- Insulates a field coil from the pole shoe that holds it in, on a generator's rotor.
- Datum: the rotor's axis, and the pole's middle.
- Pole: 44 mm wide and 134 mm long with its end plates. Its shoe is 84 mm wide, with a flat underside 56 mm from the axis.
- Steel pins continue that underside past both ends, to 85 mm from the middle.
- Coil: wound round the pole later, 19.5 mm thick all round with the 0.5 mm insulating wrap beneath it, its top 55.5 mm from the axis.
- At 1500 rpm the coil presses outward with about 1 kN.
- 43 V DC; up to 180 °C; varnished afterwards.
- 3,200 pieces a year, two to each of four poles.

The gap between coil and shoe is 0.5 mm, and it must insulate at 180 °C while it is squeezed. Aramid paper of that thickness does both. On the shoe's underside, 2 × 20 × 130 mm, 1 kN makes only 0.2 MPa.

A closed frame could not be fitted: its opening would be 44 mm wide, and the shoe above is 84 mm. So each piece is half a frame, a U that slides in from one end of the pole; two meet at the middle. The slot is 44.2 mm wide and 67.1 mm deep, half of the pole's length plus a little play, with 2 mm corners.

The border is 21 mm wide. The coil reaches out 19.5 mm, so the paper shows 1.5 mm past it all round. It also stands 3 mm past the tips of the pins, and 1.1 mm past the shoe's sides. Round the paper's outer edge, bare steel comes closest to the wire at these sides: 1.1 + 0.5 + 1.5 = 3.1 mm, which is plenty for 43 V. The outer corners are rounded like the coil. The shape is flat and cut from sheet by laser, with no tool to pay for.

The model, in FreeCAD:

```python
"""Pole collar. Two of these lie between a coil and its pole's shoe and pins."""

import FreeCAD as App
import Part
from FreeCAD import Vector

CORE_X = (-295, -165)
WRAP_T = 0.5
POLE_W = 44
SHOE_W = 84
SHOE_R = 56
DAMPER_T = 2


def half_block(length, width, corner):
    """The +x half of a block with rounded corners, as thick as the wrap, under the shoe."""
    block = Part.makeBox(length / 2, width, WRAP_T, Vector(0, -width / 2, SHOE_R - WRAP_T))
    corners = [e for e in block.Edges
               if e.BoundBox.XMin > length / 4 and abs(e.CenterOfMass.y) > width / 4]
    return block.makeFillet(corner, corners)


MAIN_POLE = (CORE_X[1] - CORE_X[0] + 2 * DAMPER_T + 0.2, POLE_W + 0.2, 2)


def round_pole(pole, inner, outer):
    """Half a band round a pole (length, width, corner), between two builds."""
    inside, outside = (half_block(pole[0] + 2 * build, pole[1] + 2 * build, pole[2] + build) for build in (inner, outer))
    return outside.cut(inside)


result = round_pole(MAIN_POLE, 0, (SHOE_W - POLE_W) / 2 + 1)
Part.show(result)
```
